Under the motion controller of an indoor robot lies a thin carrier that gives its two-part plastic case something firm to screw to. Positions are from the case's centre, heights from the aluminium plate below: that plate has M3 threads at (±30, 0), the case's lower half stands on the carrier with screw holes at the same two points, and the lid has four ears at (±48, ±22) whose undersides are 10 mm up and take M3 screws. A computer's case begins at x 55.5, with feet that reach in to x 45.5 wherever y is beyond ±35; the controller weighs a few hundred grams and 1,500 are built a year.

The lid's ears float 10 mm above the plate, outside the lower case, so they need four pillars. I press M3 standoffs into a small steel sheet. Mild steel of 2 mm holds a clinched standoff firmly, and the pillars then come ready placed, with nothing loose to align.

The sheet is a laser-cut rectangle of 108 × 62 mm with 4 mm corners. It reaches 6 mm past the standoffs at the ends and 9 mm at the sides. At 62 mm it passes between the computer's feet with 4 mm on each side, and it ends 1.5 mm before the computer's case.

Two 3.4 mm holes lie under the lower case's own holes. The same two screws go through case and tray into the plate below, so the tray has no screws of its own. The four standoff holes are drilled to 4.2 mm, since clinching needs a true hole. Powder coat covers the edges that show.

CAD program (FreeCAD, mm):

```python
"""Controller tray. The top of the aluminium plate below it is at z = 278."""

import FreeCAD as App
import Part
from FreeCAD import Vector

SIDES = (-1, 1)
CLEAR = {2: 2.4, 3: 3.4, 4: 4.5, 5: 5.5, 6: 6.6}  # ISO 273 clearance holes


def grid(x, y, dx, dy):
    return [(x + i * dx, y + j * dy) for i in SIDES for j in SIDES]


LIGHT = 2
SUB_TOP = 278
NAV_EARS, NAV_FEET = grid(0, 0, 48, 22), [(-30, 0), (30, 0)]


def on_z(points, z):
    return [Vector(x, y, z) for x, y in points]


def drill(piece, points, d, depth):
    """Holes in the piece, up from the points."""
    return piece.cut([Part.makeCylinder(d / 2, depth, p) for p in points])


tray = Part.makeBox(108, 62, LIGHT, Vector(-54, -31, SUB_TOP))
tray = tray.makeFillet(4, [e for e in tray.Edges if abs(e.BoundBox.ZLength - LIGHT) < 0.01])
tray = drill(tray, on_z(NAV_FEET, SUB_TOP), CLEAR[3], LIGHT)
tray = drill(tray, on_z(NAV_EARS, SUB_TOP), 4.2, LIGHT)  # for clinch standoffs

result = tray
Part.show(result)
```
